Four upright posts keep a robot's rising lift frame level with its chassis; at 500 robots that makes 2,000 a year.

Heights are from the floor. Each post is pressed into an aluminium block, in a bore of 24.96 mm that runs from 44 to 72 mm. A linear ball bush for 25 mm shafts, 59 mm long, travels on it: from 127 to 186 mm with the lift down, and from 187 to 246 mm with it up. The cover above has its underside at 272 mm.

The frame's weight is carried elsewhere. When the loaded robot brakes with the lift up, each post takes about 230 N sideways at the bush's middle. The balls run straight on the post's surface for the robot's whole life.

Balls rolling on a soft post would soon groove it, so the surface must be hard and ground. Shafting is sold that way in 25 mm h6, and the only work left is to cut it and to face and chamfer both ends.

The length is 208 mm. The post starts at the bottom of its bore at 44 mm and ends at 252 mm, so the raised bush keeps all its balls on full diameter, with 5 mm to spare. The cover is still 20 mm away.

Braking bends the post at the block: 230 N x 145 mm = 33 N m, or about 22 MPa in a 25 mm round. The tip gives way by less than 0.1 mm.

The 1 mm chamfers lead the lower end into its press fit of about 0.03 mm, and let the bush pass over the upper end without knocking balls out.

The part in CadQuery (millimetres):

```python
"""Guide post. Z points up from its lower end, which stands 44 mm above the floor."""

import cadquery as cq

POST_D = 25
POST_L = 208


def make_guide_post():
    d = POST_D - 0.01  # h6
    return (
        cq.Workplane("XY")
        .circle(d / 2)
        .extrude(POST_L)
        .faces("<Z or >Z")
        .edges()
        .chamfer(1)
    )


result = make_guide_post()
```
